A crimper's slide is a stack of plates pressed on two 4 mm pins; the other layers take 10 mm of the 13 mm between the head plates, and two of this part fill the rest with running clearance. Measured from the head's centre pin with the tool shut, y toward the nose, the pins are at (0.8, 37.5) and (-12.3, 38.5), and an M3 screw passes at (0.8, 43.4). The slide runs between legs 32.8 mm apart and stops at y = 45.5 on two fingers, x = -8.7 to -3.9 and 5.5 to 10.9, their corners rounded to 0.7 mm, where each spacer takes up to 460 N. Between the fingers there is room up to y = 49. Lever ends of 6.8 mm radius move round the drive pin at (0, 24.7) and shift 0.4 mm along their arms. That makes 100,000 spacers a year.

Two plates share 3 mm, so each is 1.4 mm thick and the slide keeps 0.2 mm of total clearance. Mild steel DC01, pierced, blanked and blackened, is enough: at the stop, 460 N falls on about 7.4 × 1.4 mm, or 44 MPa.

The plate is 32.7 mm wide, which gives 0.05 mm on each side in the guide. Its shoulders lie at y = 45.5. The screw's 3.3 mm hole comes within 0.45 mm of that line, so a stub 8.8 mm wide runs on to y = 48 and puts 2.95 mm of metal beyond the hole. The stub passes between the fingers with 0.3 mm on each side.

At the bottom a 7.5 mm radius round the drive pin clears the lever ends. The two pin holes are 4 mm for the press fit, and two pins 13 mm apart keep the plate from turning.

The part in CadQuery (millimetres):

```python
"""Slide spacer."""

from math import radians, tan
import cadquery as cq

GUIDE_X = 16.4
PIN_X = 20.5
PIVOT_Y = 20.7
PIN_D = 4
PLAY = 0.1
FINGER_Y = 45.5
X8 = 0.8
ARM_SHUT = 11
DRIVE_Y = PIVOT_Y + PIN_X * tan(radians(ARM_SHUT))
SPACER_T = 1.4
SLIDE_X = GUIDE_X - PLAY / 2
KNUCKLE_R, STUB_W, STUB_Y = 7.5, 8.8, 48
SLIDE_PIN_AT = (X8, 37.5)
PUNCH_SCREW_AT = (X8, 43.4)
SHORT_PIN_AT = (-12.3, 38.5)
PUNCH_HOLE = 3.3

# The slide's outline with the punch stub
outline = [
    (SLIDE_X, FINGER_Y),
    (SLIDE_X, 32),
    (4, 29),
    (-4, 29),
    (-SLIDE_X, 32),
    (-SLIDE_X, FINGER_Y),
    (X8 - STUB_W / 2, FINGER_Y),
    (X8 - STUB_W / 2, STUB_Y),
    (X8 + STUB_W / 2, STUB_Y),
    (X8 + STUB_W / 2, FINGER_Y),
]
spacer = cq.Workplane("XY").polyline(outline).close().extrude(SPACER_T)

# Round the upright edges at each height of the outline
for y, radius in ((32, 1), (STUB_Y, 0.3), (FINGER_Y, 0.6)):
    spacer = (
        spacer.edges("|Z")
        .filter(lambda edge: abs(edge.Center().y - y) < 0.01)
        .fillet(radius)
    )

# Room for the levers' knuckles
knuckles = cq.Workplane("XY").center(0, DRIVE_Y).circle(KNUCKLE_R).extrude(SPACER_T)
pins = (
    cq.Workplane("XY")
    .pushPoints([SLIDE_PIN_AT, SHORT_PIN_AT])
    .circle(PIN_D / 2)
    .extrude(SPACER_T)
)
screw = cq.Workplane("XY").center(*PUNCH_SCREW_AT).circle(PUNCH_HOLE / 2).extrude(SPACER_T)

result = spacer.cut(knuckles).cut(pins).cut(screw)
```
